A robot's lift shaft, 25 mm across, needs a ring near each end that ends its stroke by landing on a rubber buffer of 42 mm outside and 28 mm inside diameter. The landing force is about 23 kN at full speed, when the buffer takes 33 J in 4 mm (estimate). At the shaft's upper end a snap ring of 2 mm round wire, 27 mm across when seated, lies with its middle 2.5 mm below the shaft's end, and the upper ring must not slip off past it. At the bottom of the stroke that ring sinks into an opening at least 52 mm across. Both can be moved by hand tools when the shaft is serviced. Two go into each robot, 1,000 a year, for dry halls.

Both ends get the same piece: a C45 ring, 50 x 15 mm, turned, slit and blackened. It covers the whole buffer and clears the 52 mm opening by 1 mm all round.

One 1.5 mm slit and an M6 screw, 17 mm off the axis, clamp it to the shaft. The screw's head sinks into a pocket, so nothing stands out that could catch in the opening.

Friction alone isn't trusted at the top. A recess there, 27.2 mm across and 3.5 mm deep, encloses the snap ring, so that the ring can't spread out of its groove. The round wire meets the recess's floor only at its inner edge, so its hold under 23 kN is to be tested. At the lower end the recess stays empty and the clamp holds alone, and it can't hold 23 kN. Even a 12.9 screw, which pulls about 16 kN, grips with only about 9 kN at a friction of 0.15 (16 x 36/19 x 2 x 0.15, with the wall opposite the slit as the hinge). A landing at full speed therefore pushes this ring a few millimetres down the shaft, and it must then be set back, with its lower face 50 mm above the shaft's lower end. Its slip load has to be tested.

CAD program (CadQuery, mm):

```python
"""Stop collar. z = 0 is its lower face; on the shaft's upper end its top, z = 15, lies level with the shaft's end."""

import cadquery as cq

CLEAR = {3: 3.4, 4: 4.5, 5: 5.5, 6: 6.6}
LEAD_IN = 0.5
SHAFT_D = 25
COLLAR_D = 50
COLLAR_H = 15
COLLAR_SLIT = 1.5
CLAMP_M, CLAMP_R, CLAMP_SEAT, CLAMP_POCKET = 6, 17, 6, 10.5
SNAP_ROOM = (27.2, 3.5)


def drill(place, d, depth):
    return place.circle(d / 2).extrude(depth)


def collar_bore():
    """From the top down: the snap ring's room, then the bore that grips the shaft."""
    room, floor, bore = SNAP_ROOM[0] / 2, COLLAR_H - SNAP_ROOM[1], SHAFT_D / 2
    return [(room + LEAD_IN, COLLAR_H), (room, COLLAR_H - LEAD_IN), (room, floor), (bore, floor), (bore, LEAD_IN), (bore + LEAD_IN, 0)]


r = COLLAR_D / 2
place = cq.Workplane("XZ", origin=(CLAMP_R, r, COLLAR_H / 2))
collar = (
    cq.Workplane("XZ")
    .polyline([(r - LEAD_IN, 0), (r, LEAD_IN), (r, COLLAR_H - LEAD_IN), (r - LEAD_IN, COLLAR_H), *collar_bore()])
    .close()
    .revolve(360, (0, 0, 0), (0, 1, 0))
    .cut(cq.Workplane("XY").box(r + 1, COLLAR_SLIT, COLLAR_H, centered=(False, True, False)))
    .cut(drill(place, CLAMP_POCKET, r - CLAMP_SEAT))
    .cut(drill(place, CLEAR[CLAMP_M], r))
    .cut(drill(place, CLAMP_M, COLLAR_D))
)

result = collar
```
